The elbow of a jib arm turns on short pins, one above and one below, so that a rope can pass between them. Design this pin.

- Datum: the inner face of the steel plate that holds it. The plate is 20 mm thick, with a 32 mm H7 bore.
- Inward from that face follow a 1 mm shim, a taper bearing cone (bore 30, 17 wide), a 5 mm spacer and a self-locking M30 x 1.5 nut, 7 mm high.
- A rope sheave passes 40 mm inward of the datum. Outside the plate, keep within 35 mm of the axis.
- Load: 8 kN across the pin at the middle of the bearing, and 1 kN along it.
- The arm swings by hand, thousands of times a day. The bearing will be renewed in service.
- Output: 320 pins a year.

Bending is greatest where the 30 mm journal meets the seat: 8 kN x 10.5 mm = 84 N m, or 32 MPa. The bearing sets the diameter, not strength. I turn it from 42CrMo4 bar as sold, which resists scuffing when the pin is pressed in and cones are changed. Seat and journal are cut in one chucking, so they run true.

The seat is 32.04 mm, a light press in the plate. Being larger than the journal, it lets the bearing end pass freely through the bore. The journal runs 1 mm into the plate, so the step never touches the shim.

A 46 mm head, 11 mm high, bears on the plate's outside. The nut then clamps plate, shim, cone and spacer against it, and the press fit need not hold the pin endways. The stack is 30 mm and the pin reaches 31, which is 9 short of the sheave. An undercut behind the thread lies partly under the spacer, so the nut can tighten fully.

The part in FreeCAD (millimetres):

```python
"""Stub pin, head up. z = 0 is the arm's centre line; the brief's datum, the plate's inner face, is at z = 72."""

import math
import FreeCAD as App
import Part
from FreeCAD import Vector

TUBE_W = 100
HALF = TUBE_W / 2
ELBOW_BEARING = (30, 55, 17, 17, 13)  # 32006
FORK_PAD_T = 22
FORK_T = 20
FORK_Z = HALF + FORK_PAD_T  # the fork plates' inner faces
SHIM_T = 1  # picked in steps of 0.1 to preload the bearings
CUP_Z = FORK_Z - SHIM_T - ELBOW_BEARING[2]
CONE_SPACER_L = 5
ELBOW_NUT_Z = CUP_Z - CONE_SPACER_L
STUB_HEAD = 46
STUB_HEAD_H = 11
STUB_SEAT = 32
STUB_PRESS = 0.04
STUB_END = 41
STUB_PIN = [(0, STUB_END), (ELBOW_BEARING[0] / 2, STUB_END, 1.2), (ELBOW_BEARING[0] / 2, FORK_Z + 1), ((STUB_SEAT + STUB_PRESS) / 2, FORK_Z + 1, 0.5),
            ((STUB_SEAT + STUB_PRESS) / 2, FORK_Z + FORK_T), (STUB_HEAD / 2, FORK_Z + FORK_T), (STUB_HEAD / 2, FORK_Z + FORK_T + STUB_HEAD_H, 1.5), (0, FORK_Z + FORK_T + STUB_HEAD_H)]
STUB_RELIEF = (13.8, ELBOW_NUT_Z - 1, ELBOW_NUT_Z + 2)


def corners(profile):
    """The outline of a turned piece; a third number at a corner is its chamfer."""
    points = []
    for before, here, after in zip(profile[-1:] + profile, profile, profile[1:] + profile):
        if len(here) == 2:
            points.append(here)
        else:
            for other in (before, after):
                share = here[2] / math.dist(here[:2], other[:2])
                points.append((here[0] + (other[0] - here[0]) * share, here[1] + (other[1] - here[1]) * share))
    return points


def half_section(profile):
    points = [Vector(x, 0, z) for x, z in corners(profile)]
    return Part.Face(Part.makePolygon(points + points[:1]))


def ring_section(inner, outer, low, high):
    return half_section([(inner, low), (outer, low), (outer, high), (inner, high)])


def groove_section(groove, mouth):
    floor, low, high = groove
    return ring_section(min(floor, mouth), max(floor, mouth), low, high)


pin = half_section(STUB_PIN).revolve(Vector(0, 0, 0), Vector(0, 0, 1), 360)
relief = groove_section(STUB_RELIEF, ELBOW_BEARING[0] / 2).revolve(Vector(0, 0, 0), Vector(0, 0, 1), 360)
pin = pin.cut(relief)

result = pin
Part.show(result)
```
